Positions are from the middle of the back edge of a carriage plate's top: right, then forward.
- Closes the top of a lifting head and carries its servo. Two a year.
- Carriage: 170 mm wide, 16 thick, M6 threads at −70, 0 and 70, 8 forward. Side plates bring the width to 182.7.
- Servo, standing on top: axis 0, 41; 60 mm square, 50 mm pilot, four M5 on a 70 mm circle, shaft 14 x 30 mm.
- Coupling on that shaft: 34 mm diameter, ending 11 mm above the carriage. Its clamp screw lies 11.5 right of the axis and 5.5 above the carriage, and is tightened from the front.
- A stop post hangs below at 55, 68 by an M6 screw from above, and pushes up with 300 N.
- M5 threads on top: earth at 55, 30; cable clip at 50, 84.

The thickness comes from the coupling. With a 25 mm plate, the servo's 30 mm shaft reaches 5 mm below the plate's underside and so enters the coupling by 16 mm. The 50 mm pilot bore goes right through, and the 34 mm coupling turns inside it.

That hides the clamp screw, so a 7 mm hole runs in from the front edge to let a key reach it. The servo's M5 threads stop 16 mm down, level with the top of that hole.

The stop post tries to lever the plate off. About the back edge, 300 N x 68 / 8 mm is 2,550 N on three M6 screws. The post stands 55 mm to the right, so the right-hand screw takes about 1,850 N of it, still well below its tightening force.

It is a plain milled block of 6061, 182.7 x 92 mm, wide enough to cover the side plates and deep enough for the clip's thread. The M6 heads are counterbored.

CAD program (CadQuery, mm):

```python
"""Head top."""

import cadquery as cq

PLATE_6 = 6.35
CLEARANCE = {3: 3.4, 4: 4.5, 5: 5.5, 6: 6.6, 8: 9}
COUNTERBORE = {4: 8, 5: 10, 6: 11, 8: 15}
Z_SCREW = dict(support=(60, 43, 25, 25))  # BK12 and BF12
LOCK_NUT = 14
SERVO_PILOT = 50
SERVO_SCREWS = (70, 4, 45)  # pitch circle, count, start angle
COUPLING_L = 42
COUPLING_GAP, CLAMP = 7, (11.5, 5.5, 7)  # clamp screw: off the axis, from the end, and its recess
CARRIAGE_W = 170
CARRIAGE_T = 16
CARRIAGE_Z = (-200, 318)
HEAD_HALF = CARRIAGE_W / 2 + PLATE_6
HEAD_TOP_T = 25
HEAD_TOP_D = 92
END_SCREWS = (-70, 0, 70)
Z_FIXED = 241
Z_SCREW_Y = -CARRIAGE_T - Z_SCREW["support"][2]
Z_STOP_AT = (55, -68)
HEAD_EARTH = (55, -30)
CLIP_AT = (76, -84)
CLIP_TAB = -26

offset, from_end, key_hole = CLAMP
clamp_z = Z_FIXED + Z_SCREW["support"][3] + LOCK_NUT + COUPLING_GAP + COUPLING_L - from_end - CARRIAGE_Z[1]
servo_circle, servo_count, servo_start = SERVO_SCREWS

# Plate, with the servo's seat and its lead-in
p = (
    cq.Workplane("XY", origin=(0, -HEAD_TOP_D, 0))
    .box(2 * HEAD_HALF, HEAD_TOP_D, HEAD_TOP_T, centered=(True, False, False))
    .faces(">Z").workplane(origin=(0, Z_SCREW_Y, 0))
    .hole(SERVO_PILOT)
    .faces(">Z").edges("%CIRCLE").chamfer(0.5)
)

# a key reaches the clamp on the servo's shaft
key = (
    cq.Workplane("XZ", origin=(offset, -HEAD_TOP_D, clamp_z))
    .circle(key_hole / 2)
    .extrude(-(HEAD_TOP_D + Z_SCREW_Y))
)
p = p.cut(key)

# A tapped hole has its thread's major diameter.
p = (
    p.faces(">Z").workplane(origin=(0, Z_SCREW_Y, 0))
    .polarArray(servo_circle / 2, servo_start, 360, servo_count)
    .hole(5, 16)
    .faces(">Z").workplane(origin=(0, 0, 0))
    .pushPoints([(x, -CARRIAGE_T / 2) for x in END_SCREWS] + [Z_STOP_AT])
    .cboreHole(CLEARANCE[6], COUNTERBORE[6], 6 + 0.5)
    .faces(">Z").workplane(origin=(0, 0, 0))
    .pushPoints([HEAD_EARTH, (CLIP_AT[0] + CLIP_TAB, CLIP_AT[1])])
    .hole(5, 16)
)

result = p
```
